- The short inner screw of a planetary roller screw; it pushes an actuator's rod.
- Datum: the middle of the thread, z = 0; the rod lies toward -z.
- Eight rollers, pitch diameter 5.1 mm, circle 12.75 mm from the axis. Each has one left-hand start of 1.25 mm pitch over ±15 mm, and 17 teeth of module 0.3 from 19.5 to 22.5 mm on each side.
- The drive needs a 5 mm lead. The rollers must not creep along the screw.
- Two roller cages, bore 18 mm, 2.7 mm thick, start 22.75 mm each way and turn on this part.
- A collar, 15.1 mm bore, fills -25.7 to -29. There the rod begins: bore 15 mm, 22 mm deep, with a 5 mm cross hole at -37.
- 13 kN push, with 12.9 N m of torque. Greased.
- The shop grinds plain diameters, not threads. 400 a year.

To stop creep, the screw needs the rollers' helix angle: four right-hand starts on 20.4 mm, four times the rollers' 5.1 mm. That also gives the 5 mm lead. The timing teeth follow the same ratio, 68 of module 0.3.

With no thread grinding, the thread is turned to size in pre-hardened 42CrMo4, skin hardened by induction without a bath quench to limit distortion, and lapped. Grooves between thread and teeth give tool and hob room to run out.

The 18 mm journals carry the cages; a circlip groove holds the rear one. The front journal ends in a step against the collar. Its 74 mm² take 13 kN at 175 MPa, so the push does not rely on the press fit.

The stud is ground to 15.02 mm, which centres the screw in the rod. A 5 mm cross hole takes a pin against torque and pull.

CAD program (build123d, mm):

```python
"""Screw. z = 0 is the middle of its thread."""

import math
from build123d import *

EDGE = 0.5
SLIP = 0.04
THREAD_PITCH = 1.25
STARTS = 4
MODULE, ROLLER_TEETH, BACKLASH = 0.3, 17, 0.03  # the timing teeth are no finer than the finest hob
SCREW_TEETH = STARTS * ROLLER_TEETH
SCREW_PD = MODULE * SCREW_TEETH
ADDENDUM, DEDENDUM = 0.2, 0.25  # a 90 degree thread, cut to size, skin hardened and lapped in place of thread grinding
SCREW_RIDGE = THREAD_PITCH / 2
THREAD_END = 15
GEAR_START = 19.5
GEAR_END = 22.5
SCREW_R, SCREW_NECK_R, JOURNAL_D = SCREW_PD / 2 + ADDENDUM, 9.75, 18
JOURNAL_END = 25.7
CIRCLIP_GROOVE_D = 17
CIRCLIP_GROOVE_W = 1.3
SCREW_END = 29
STUD_D, STUD_PRESS, STUD_END = 15, 0.02, 48  # a ground stud centres the screw in the rod
STUD_R = (STUD_D + STUD_PRESS) / 2
SCREW_FRONT = [(STUD_R - EDGE, -STUD_END), (STUD_R, 1.5 - STUD_END), (STUD_R, -JOURNAL_END), ((JOURNAL_D - SLIP) / 2, -JOURNAL_END), ((JOURNAL_D - SLIP) / 2, -GEAR_END), (SCREW_R, -GEAR_END)]
SCREW_REAR = [(SCREW_R, GEAR_END), ((JOURNAL_D - SLIP) / 2, GEAR_END), ((JOURNAL_D - SLIP) / 2, SCREW_END - EDGE), ((JOURNAL_D - SLIP) / 2 - EDGE, SCREW_END)]
STUD_RELIEF = (STUD_D / 2 - 0.2, STUD_R, -JOURNAL_END - 2, -JOURNAL_END)
CIRCLIP_GROOVE = (CIRCLIP_GROOVE_D / 2, JOURNAL_D / 2, JOURNAL_END, JOURNAL_END + CIRCLIP_GROOVE_W)
ROD_D = 25
PIN_D = 5
PIN_BACK = 8


def outline(points):
    """A face through (x, y) or (x, y, corner radius)."""
    points = [p for p, q in zip(points, [points[-1], *points]) if p[:2] != q[:2]]
    with BuildSketch() as sketch:
        area = sum(p[0] * q[1] - p[1] * q[0] for p, q in zip(points, [*points[1:], points[0]]))
        Polygon(*[p[:2] for p in (points if area > 0 else points[::-1])], align=None)
        for x, y, radius in [p for p in points if len(p) == 3]:
            fillet(sketch.vertices().sort_by_distance((x, y, 0))[0], radius)
    return sketch.sketch


def section(points):
    """A closed half section, to be revolved about z."""
    return Plane.XZ * outline(points)


def filled(points):
    """A half section that is closed along the axis."""
    return section([(0, points[0][1]), *points, (0, points[-1][1])])


def band(r0, r1, z0, z1):
    """The half section of a ring or a groove."""
    return section([(r0, z0), (r1, z0), (r1, z1), (r0, z1)])


def thread_core(pitch_r, r_in, r_out, ridge, starts, z0, z1, crown=0, left=False):
    """A threaded cylinder that reaches past z0 and z1; a ridge passes +x at z = 0. Its flanks are straight, or arcs of radius crown."""
    lead = THREAD_PITCH * starts
    first = math.floor(z0 / lead) - 2
    turns = math.ceil(z1 / lead) + 1 - first

    def half_width(r):
        centre = crown / math.sqrt(2)
        return ridge / 2 + (math.sqrt(crown ** 2 - (r - pitch_r + centre) ** 2) - centre if crown else pitch_r - r)

    down = [(r, half_width(r)) for r in ((r_out, pitch_r, r_in) if crown else (r_out, r_in))]
    up = [(r, THREAD_PITCH - z) for r, z in down[::-1]]
    tooth = [[(r_out, -half_width(r_out)), down[0]], down, [down[-1], up[0]], up]
    rails = [[Edge.make_helix(lead, lead, r, center=(0, 0, first * lead + k * THREAD_PITCH + z), lefthand=left) for r, z in side] for k in range(starts) for side in tooth]
    one_turn = [Shell.make_loft([Wire([rail]) for rail in side]).face() if side[2:] else Face.make_surface_from_curves(*side) for side in rails]
    form = [face.edges().sort_by(SortBy.LENGTH)[:2].sort_by(Axis.Z)[0] for face in one_turn]
    low, high = rails[0][0] @ 0, rails[0][0] @ 1
    axis = Edge.make_line((0, 0, low.Z), (0, 0, high.Z))
    ends = [Face.make_surface_from_curves(rails[0][0], axis), Face(Wire([Edge.make_line(axis @ 0, low), *form, Edge.make_line(high, axis @ 1), axis]))]
    return Solid(Shell([*[Pos(Z=k * lead) * f for k in range(turns) for f in one_turn], *ends, *[Pos(Z=turns * lead) * f for f in ends]]))


def gear_profile(teeth, tip_r):
    """Involute teeth of 20 degrees, with a tooth on +x."""
    pitch_r = MODULE * teeth / 2
    base_r, root_r = pitch_r * math.cos(math.radians(20)), pitch_r - 1.25 * MODULE

    def involute(r):
        angle = math.acos(min(base_r / r, 1))
        return math.tan(angle) - angle

    def point(k, side, r):
        angle = 2 * math.pi * k / teeth + side * ((math.pi * MODULE / 2 - BACKLASH) / (2 * pitch_r) + involute(pitch_r) - involute(r))
        return r * math.cos(angle), r * math.sin(angle)

    edges = []
    for k in range(teeth):
        edges += [Edge.make_three_point_arc(*[point(k, -1, r) for r in (root_r, pitch_r, tip_r)]), Edge.make_line(point(k, -1, tip_r), point(k, 1, tip_r)),
                  Edge.make_three_point_arc(*[point(k, 1, r) for r in (tip_r, pitch_r, root_r)]), Edge.make_line(point(k, 1, root_r), point(k + 1, -1, root_r))]
    return Face(Wire(edges))


def pin_hole(z):
    """The cross pin's hole, along y."""
    return Solid.make_cylinder(PIN_D / 2, 2 * ROD_D, Plane((0, -ROD_D, z), z_dir=(0, 1, 0)))


core = thread_core(SCREW_PD / 2, SCREW_PD / 2 - DEDENDUM, SCREW_R, SCREW_RIDGE, STARTS, -THREAD_END, THREAD_END)
with BuildPart() as screw:
    Cylinder(SCREW_R + 1, 2 * THREAD_END)
    add(core, mode=Mode.INTERSECT, clean=False)
    revolve(filled([*SCREW_FRONT[:-1], (SCREW_NECK_R, -GEAR_END), (SCREW_NECK_R, GEAR_END), *SCREW_REAR[1:]]), Axis.Z, clean=False)
    for z in (-GEAR_END, GEAR_START):
        extrude(Plane.XY.offset(z) * gear_profile(SCREW_TEETH, SCREW_R), amount=GEAR_END - GEAR_START, clean=False)
    for groove in (STUD_RELIEF, CIRCLIP_GROOVE):
        revolve(band(*groove), Axis.Z, mode=Mode.SUBTRACT, clean=False)
    add(pin_hole(-SCREW_END - PIN_BACK), mode=Mode.SUBTRACT, clean=False)

result = screw.part
```
